- One part for two drives: it turns a ring gear in one place and runs along a rack in another.
- Ring gear: module 2, 200 teeth, 20° pressure angle, 30 mm wide; shaft centres 224 mm apart.
- Rack: same module, 30 mm wide, its pitch line 24 mm from the shaft's centre.
- Shaft: 16 mm across, with a 5 mm key whose top lies 10 mm from the centre. From shoulder to end it is 19.8 mm long; a 24 mm washer on its end must clamp the gear.
- Along the shaft, the ring gear begins 0.4 mm before the shoulder and the rack 5 mm past it; both reach beyond the shaft's end.
- Load: up to 2,000 N at the teeth in either drive, in both directions, at low speed.
- Greased, indoors.
- 300 a year.

The centre distance leaves no choice of teeth: 2 × 224 / 2 - 200 = 24. That puts the pitch radius at 24, which suits the rack too, and 24 teeth of 20° are not undercut.

The width is 20, so the gear stands 0.2 past the shaft's end and the washer clamps it against the shoulder. The ring gear meets the whole width, with 0.4 to spare at the shoulder. The rack meets only the outer 15, since the first 5 from the shoulder stand clear of it.

At 2,000 N the tooth root sees about 2,000 / (20 × 2 × 0.34) = 147 MPa on the ring gear, and 2,000 / (15 × 2 × 0.34) = 196 MPa on the rack. C45 takes that without hardening.

The blank is turned with a 16 mm bore, hobbed, and broached for the key. The keyway reaches 10.3 from the centre, which leaves at least 10.9 of steel to the tooth roots. Teeth are cut 0.1 thin for backlash.

CAD program (CadQuery, mm):

```python
"""Pinion."""

import math
import cadquery as cq

MODULE = 2
PINION_TEETH = 24
PINION_W = 20
BACKLASH = 0.1
GEARMOTOR_SHAFT = 16
KEY = (5, 10.3)


def cos(a):
    return math.cos(math.radians(a))


def tan(a):
    return math.tan(math.radians(a))


def gear_face(teeth):
    """Involute teeth of 20 degrees, one of them on the x axis."""
    pitch_r = MODULE * teeth / 2
    base, root, tip = pitch_r * cos(20), pitch_r - 1.25 * MODULE, pitch_r + MODULE

    def flank(r, tooth, side):
        roll = math.acos(min(base / r, 1))
        half = (math.pi * MODULE / 2 - BACKLASH) / (2 * pitch_r) + tan(20) - math.radians(20) - math.tan(roll) + roll
        a = 2 * math.pi * tooth / teeth + side * half
        return (r * math.cos(a), r * math.sin(a))

    outline = cq.Workplane("XY").moveTo(*flank(root, 0, -1))
    for k in range(teeth):
        outline = (
            outline.lineTo(*flank(base, k, -1))
            .threePointArc(flank(pitch_r, k, -1), flank(tip, k, -1))
            .lineTo(*flank(tip, k, 1))
            .threePointArc(flank(pitch_r, k, 1), flank(base, k, 1))
            .lineTo(*flank(root, k, 1))
        )
        if k < teeth - 1:
            outline = outline.lineTo(*flank(root, k + 1, -1))
    return outline.close()


keyway = cq.Workplane("XY").box(KEY[1], KEY[0], PINION_W, centered=(False, True, False))  # DIN 6885 keyway

gear = (
    gear_face(PINION_TEETH)
    .extrude(PINION_W)
    .faces(">Z")
    .workplane(origin=(0, 0, PINION_W))
    .hole(GEARMOTOR_SHAFT)
    .cut(keyway)
)

result = gear
```
